The rear axle of a pull-toy turns with its two wheels and works two rods that move a doll's arms. All positions are from its middle. The wheels are 1.52 mm thick with 1.97 mm bores, and their inner faces lie 56 mm out on each side. They must not slip or come off. Half-round seats 3.2 mm in diameter support the axle from 44.75 to 50.75 mm out.

Two rod eyes, 2.7 mm in bore and 1.5 mm thick, run side by side at the middle between three 0.5 mm washers of the same bore. They need 0.6 mm of side play in all and must circle the axis at 4 mm radius. A hand on the toy loads each rear wheel with 18 N. It runs dry, indoors, at up to 320 rpm; 200 are made a year.

Bending the crank into the axle avoids a built-up crank with joints that could slip. The 2.7 mm eyes suit 2.5 mm wire. I choose cold-heading steel C10C because the ends have to be peened.

The crank is a U with 4 mm throw, webs sloping at 55 degrees and a 4 mm bend radius. Its pin is 11 mm between corners, and the bends leave 6.8 mm straight. Eyes, washers and play need 3 + 1.5 + 0.6 = 5.1 mm. The sloping webs and round bends also let the washers slide along to the pin.

At each end I turn a 2 mm tenon. The 1.97 mm wheel bore presses onto it up to the shoulder, and the end is peened to a 3 mm head.

The wheel's middle is 9 mm outside the seat's middle, so 18 N gives 18 × 9 / 1.53 = 106 MPa, which is modest for drawn wire.

CAD program (build123d, mm):

```python
"""Crank axle."""

from math import radians, tan
from build123d import *

ON_FLOOR = (Align.CENTER, Align.CENTER, Align.MIN)
SIDES = RIGHT, LEFT = -1, 1
WHEEL_T = 1.52
WHEEL_X = 56  # inner face
AXLE_D = 2.5
TENON_D = 2  # turned on each end of an axle; the wheel seats on its shoulder
PEEN_D, PEEN_H = 3, 0.6  # the tenon is peened over the wheel
THROW, CRANK_PIN_L, CRANK_SLOPE, CRANK_BEND = 4, 11, 55, 4


def bent(points, radius):
    """A wire's centre line through corner points."""
    with BuildLine() as line:
        FilletPolyline(*points, radius=radius)
    return line.wire()


def wire(path, d):
    with BuildPart() as part:
        with BuildSketch(Plane(path @ 0, z_dir=path % 0)):
            Circle(d / 2)
        sweep(path=path)
    return part.part


def axle_path(end, cranked):
    """Along X; the crank points to -Z."""
    if not cranked:
        return Wire([Edge.make_line((-end, 0, 0), (end, 0, 0))])
    pin, web = CRANK_PIN_L / 2, CRANK_PIN_L / 2 + THROW / tan(radians(CRANK_SLOPE))
    return bent([(-end, 0, 0), (-web, 0, 0), (-pin, 0, -THROW), (pin, 0, -THROW), (web, 0, 0), (end, 0, 0)], CRANK_BEND)


cranked = True

with BuildPart() as part:
    add(wire(axle_path(WHEEL_X, cranked), AXLE_D))
    with Locations(*[Plane((s * WHEEL_X, 0, 0), z_dir=(s, 0, 0)) for s in SIDES]):
        Cylinder(TENON_D / 2, WHEEL_T, align=ON_FLOOR)
        with Locations((0, 0, WHEEL_T)):
            Cone(PEEN_D / 2, TENON_D / 2 + 0.1, PEEN_H, align=ON_FLOOR)

result = part.part
```
